The volume of a hand pipette is set by a greased brass screw that climbs 0.8 mm a turn. This part is the fixed thread it climbs in.
- Screw thread: 8 mm, pitch 0.8 mm.
- A collar 8.5 mm across above this part, and a clip below it, end the travel by striking its faces. They stand 16.8 mm apart, and the screw needs 8.8 mm of travel between them.
- It sits inside a glass-filled plastic cylinder 19 mm across, which must keep 3 mm of plastic all round.
- It may neither turn nor shift there, even when a user twists hard against a stop.
- A spring pushes the screw upward with up to 5 N.
- The whole pipette may be 0.8 µL out, which is 63 µm of screw travel.
- 4 to 40 °C, never steamed.
- 50,000 a year. We have moulding machines and a bar-turning section.

The length follows from the stops: 16.8 − 8.8 = 8 mm, which gives ten turns of thread.

Moulding the thread straight into the plastic would save a piece. But a shrinkage error of 0.5% over 8 mm puts the end turns 40 µm out of step with the screw. The thread would bind, or run on one turn and wear, and 63 µm of wear is the pipette's whole allowance. So it is cut in metal, and only this short ring is metal.

Stainless 303 turns well and, being unlike the brass of the screw, doesn't gall on it. Its hard end faces also serve as the two stops.

At 12 mm across it leaves 3.5 mm of plastic round it. The cylinder is moulded onto it: a knurl stops it turning, and a groove 1.5 mm wide and 0.6 mm deep stops it shifting. Knurl, groove and thread are all made in one clamping, so they share an axis.

CAD program (build123d, mm):

```python
"""Lead nut."""

from build123d import *

SUB = Mode.SUBTRACT
LEAD_D, LEAD_NUT_D, LEAD_NUT_L, ANCHOR_D, ANCHOR_W, ANCHOR_AT = 8, 12, 8, 10.8, 1.5, 3.5


def polygon(plane, *points):
    """A sketch through points (u, v), or (u, v, corner radius)."""
    with BuildSketch(plane) as sketch:
        Polygon(*[p[:2] for p in points], align=None)
        for p in points:
            if len(p) == 3:
                fillet(sketch.vertices().sort_by_distance((*p[:2], 0))[0], p[2])
    return sketch.sketch


def spin(*points, at=(0, 0), mode=Mode.ADD):
    """Revolves a profile of (radius, height) points about an upright axis."""
    return revolve(Pos(*at) * polygon(Plane.XZ, *points), Axis((*at, 0), (0, 0, 1)), mode=mode)


def tube(outside, bore, height):
    with BuildPart() as part:
        spin((bore / 2, 0), (outside / 2, 0), (outside / 2, height), (bore / 2, height))
    return part.part


with BuildPart() as part:
    add(tube(LEAD_NUT_D, LEAD_D, LEAD_NUT_L))
    add(Pos(0, 0, ANCHOR_AT) * tube(LEAD_NUT_D + 1, ANCHOR_D, ANCHOR_W), mode=SUB)

result = part.part
```
